- Presses a stationary steel cover strip back onto its seat as a table travels over it; one pad at each end of the table, 2,000 a year.
- Datum: the strip's top face, on its centre line.
- Strip: 62 mm wide, 0.2 thick, lying in a 63 mm recess whose rims stand 0.3 above the datum.
- Table: an upright slot in each side wall, centred 34 from the centre line, 8 wide, with its roof 25.8 up. Each slot is open toward the table's end, where its roof slopes up by 4 over the last 10, to press in the plungers, which stand 28.8 up when free. A blade on the table's end cap then shuts the slot to 8 long. Slots and blades are all that guides the pad.
- Two coil springs, 4.6 outside, give 10.5 N each. Each works under a loose plunger, 4.9 across and 10 long, that bears on the slot's roof. Springs and plungers must stay with the pad while it is slid in.
- Sliding speed up to 0.6 m/s, in both directions.

The sole rubs on steel all its life, so the pad is moulded in acetal. It is 60 × 22 mm and 3 mm thick: wide enough to press the strip close to both its edges, yet inside the 63 mm recess. Its lower edges are rounded 1.5 mm, so it rides onto the strip from either direction.

Guiding and springing share one feature. An ear on each side carries a hollow post, 7.2 mm across at its top and 7.6 at its foot, that runs in the table's slot. Its 5 mm bore holds the spring and plunger, so pad, springs and plungers go in as one unit. The posts reach 23 mm up, which gives a long guide and keeps the pad from tipping.

The ears start 1 mm above the sole, so they pass over the recess's rims with 0.7 mm to spare. The mould parts at the plate's top, away from the sliding face.

CAD program (CadQuery, mm):

```python
"""Pressure pad. Lays the strip down again. Two ears beside its sole carry hollow posts, which hold the springs and run in the slide's side walls."""

import math
import cadquery as cq

BOTH = (-1, 1)
DRAFT = 1.5
PAD_W = 60
PAD_L = 22
PAD_T = 3
EAR_W = 7
EAR_T = 2
POST_X, POST_D, POST_BORE, POST_H = 34, 7.2, 5, 23


def slope(degrees):
    return math.tan(math.radians(degrees))


lean = (POST_H - PAD_T) * slope(0.5)
posts = [(s * POST_X, 0) for s in BOTH]
top = cq.Workplane("XY").workplane(offset=PAD_T)

pad = (
    top.placeSketch(cq.Sketch().rect(PAD_W, PAD_L).vertices().fillet(3))
    .extrude(-PAD_T, taper=DRAFT)
    .faces("<Z")
    .edges()
    .fillet(1.5)
)
ears = top.rect(2 * POST_X, EAR_W).extrude(-EAR_T, taper=DRAFT)
ear_ends = top.pushPoints(posts).circle(POST_D / 2 + lean).extrude(-EAR_T, taper=DRAFT)
pins = top.pushPoints(posts).circle(POST_D / 2 + lean).extrude(POST_H - PAD_T, taper=0.5)
bores = (
    cq.Workplane("XY")
    .workplane(offset=POST_H)
    .pushPoints(posts)
    .circle(POST_BORE / 2 + lean)
    .extrude(-(POST_H - PAD_T), taper=0.5)
)

result = pad.union(ears).union(ear_ends).union(pins).cut(bores)
```
